If one pole of a two-pole circuit breaker trips, this part makes the other follow by joining their trip levers through a 10.8 mm opening in the walls between them. Measured from the boss of the left lever, a 1.98 mm hole runs 3.4 mm back into it, in which the part must sit fast, and the right lever's face stands 12.1 mm in front, with a slot 1.6 mm wide and 2 mm deep that leaves 1.05 mm of idle travel each way; the part must not wander along its length. It pushes sideways with about 1 N (12 N mm of latch friction over a 13.3 mm arm), should lose little of its motion by bending, and lies between poles with up to 440 V across them; 500,000 are needed a year.

A metal pin would be a conductor lying in the opening between two live poles, so this one is plastic. PBT-GF30 is stiff, and it takes up little moisture, which keeps the press fit constant. The pin is round all along and can be moulded lying in the parting of the mould.

Stiffness sets the body at 2 mm. With 1 N at 13 mm from the boss and a modulus of about 9 GPa, it bends 0.1 mm. At 1.4 mm throughout it would bend 0.4 mm, a large part of the 1.05 mm idle travel. Only the last 2 mm are thinned to 1.4 mm, to slide in the slot.

The other end sits 3.2 mm deep in the left lever, with 0.02 mm of interference. Two collars of 2.8 mm keep the pin in place if that grip ever loosens: one rests on the left boss, the other stands 0.2 mm off the right lever.

The part in build123d (millimetres):

```python
"""Trip pin. Pressed into the left trip lever, with lost motion in the right one: a bimetal frees its own latch, and that pole's opening trips the other.
Z runs from the middle plane of the left pole toward the right one: the left lever's boss ends at Z = 6, and the right lever's face is at Z = 18.1."""

from build123d import *

PITCH = 17.5
LEVER_Z = 2.6
LEVER_T = 2
COUPLING_D = 1.4
COUPLING_BODY = 2
COLLAR = 2.8
COUPLING_TOP = 6


def rect(x0, x1, y0, y1, grow=0, mode=Mode.ADD):
    with Locations(((x0 + x1) / 2, (y0 + y1) / 2)):
        Rectangle(abs(x1 - x0) + 2 * grow, abs(y1 - y0) + 2 * grow, mode=mode)


nose = PITCH + LEVER_Z - LEVER_T - 0.2
with BuildPart() as part:
    with BuildSketch(Plane.XZ):
        rect(0, COUPLING_BODY / 2, LEVER_Z + 0.2, nose)
        rect(0, COUPLING_D / 2, nose, nose + LEVER_T)
        for z in (COUPLING_TOP, nose - 0.8):  # collars keep it between the levers
            rect(0, COLLAR / 2, z, z + 0.8)
    revolve(axis=Axis.Z)
    rims = part.edges().filter_by(GeomType.CIRCLE).sort_by(Axis.Z)
    chamfer([rims[0], rims[-1]], 0.2)

result = part.part
```
